Background: the central plate of an underwater robot gripper joins three finger blocks, two fluid fittings and the column above. Datum: underside, on the axis.

- Finger blocks at 90°, 210° and 330°: 26 mm wide, inner faces at radius 34.7 mm, each bearing under the plate. Each has 3.4 mm holes at ±8 mm for M3 × 10 screws that reach 5.2 mm inward, and between them a slot for a 3 mm pin that stands out 3 mm. All are 4 mm up.
- Column: 19.98 mm foot, its end 5 mm up, with a central M6 thread. A 3 mm pin at radius 6.5 mm, 270°, stands 3 mm out of it. The screw comes from below.
- Fittings: 1/4-28 UNF at radius 29 mm, 30° and 150°, hexagon on top, threads 9.5 mm long with a barb below that must stay free.
- Load: a 0.25 kg head plus a 1.5 N pull.
- Fresh water; keep it light.
- Quantity: 10 a year.

The blocks settle the outline. Flats at 34.7 mm on a 75 mm round bar come out 28 mm wide, enough for a 26 mm block; a 70 mm bar would leave only 9 mm. So the plate is a slice of 75 mm bar in aluminium 6061, milled on both faces, drilled in a jig on its flats and anodised.

It is 8 mm thick. That puts the M3 threads and pin holes at mid-height, with 2.5 mm of metal above and below each. It also leaves a 5 mm floor under a 3 mm deep, 20 mm seat that centres the column. A 3.1 mm hole in the floor takes the column's pin and fixes the angle. The fittings' threads come through by 1.5 mm, so their barbs stay free.

Six 14 mm windows at radius 20 mm save 6 × 154 mm² × 8 mm, about 20 g, and let water through when the head is dipped.

CAD program (CadQuery, mm):

```python
"""Flange."""

import math
import cadquery as cq

FINGER_ANGLES = (210, 330, 90)  # near left, near right, rear
BLOCK_R = 34  # inner face
SEAT = 0.7  # the shoulder that the flange sits on
SCREW_SPAN = 16
EDGE = 0.3  # broken edges and lead-ins
FLANGE_D, FLANGE_T = 75, 8
FLAT_R = BLOCK_R + SEAT
WINDOWS, WINDOW_D, WINDOW_R = 6, 14, 20
DOWEL_D = 3
DOWEL_DEPTH = 6
DOWEL_CLEAR = 3.1
DOWEL_FIT = 0.02  # tight in the flange and the riser
THREAD_DEPTH, TAP_HOLE_DEPTH = 7, 8.5
RISER_D = 20
RISER_SEAT = 3
RISER_DOWEL_R = 6.5
DOWEL_ANGLE = 270
M3 = 3
M3_PITCH = 0.5
M6_CLEAR = 6.6
BULKHEAD_R = 29
BULKHEAD_ANGLES = {"curl": 150, "sucker": 30}
UNF_D = 6.35
ACROSS = (-SCREW_SPAN / 2, SCREW_SPAN / 2)


def polar(r, angle):
    return r * math.cos(math.radians(angle)), r * math.sin(math.radians(angle))


RISER_DOWEL = polar(RISER_DOWEL_R, DOWEL_ANGLE)
FLANGE_WINDOWS = [polar(WINDOW_R, 360 * k / WINDOWS) for k in range(WINDOWS)]
FLANGE_PORTS = [polar(BULKHEAD_R, a) for a in BULKHEAD_ANGLES.values()]
FLATS = [cq.Plane((*polar(FLAT_R, a), FLANGE_T / 2), (*polar(1, a + 90), 0), (*polar(1, a), 0)) for a in FINGER_ANGLES]

floor = FLANGE_T - RISER_SEAT
through = (([(0, 0)], M6_CLEAR), ([RISER_DOWEL], DOWEL_CLEAR), (FLANGE_WINDOWS, WINDOW_D), (FLANGE_PORTS, UNF_D))

# a disc with three flats, each opposite a corner of the triangle
triangle = (
    cq.Workplane("XY")
    .polygon(3, 4 * FLAT_R)
    .extrude(FLANGE_T)
    .rotate((0, 0, 0), (0, 0, 1), FINGER_ANGLES[0] - 180)
)
riser_seat = cq.Workplane("XY", origin=(0, 0, floor)).circle(RISER_D / 2).extrude(RISER_SEAT)
flange = cq.Workplane("XY").circle(FLANGE_D / 2).extrude(FLANGE_T).intersect(triangle).cut(riser_seat)
for points, d in through:
    flange = flange.pushPoints(points).circle(d / 2).cutThruAll()

# every rim except the inside corner of the riser's seat
flange = (
    flange.faces("|Z")
    .edges()
    .filter(lambda e: abs(e.Center().z - floor) > 0.01 or e.Length() < 3 * RISER_D)
    .chamfer(EDGE)
)

# a dowel between two M3 screws in each flat
dowel_d = DOWEL_D - DOWEL_FIT
screws = [(x, 0) for x in ACROSS]
for flat in FLATS:
    flange = (
        flange.copyWorkplane(cq.Workplane(flat))
        .pushPoints([(0, 0)])
        .cskHole(dowel_d, dowel_d + 2 * EDGE, 90, DOWEL_DEPTH)
        .pushPoints(screws)
        .cskHole(M3, M3 + 2 * EDGE, 90, THREAD_DEPTH)
        .pushPoints(screws)
        .hole(M3 - M3_PITCH, TAP_HOLE_DEPTH)
    )

result = flange
```
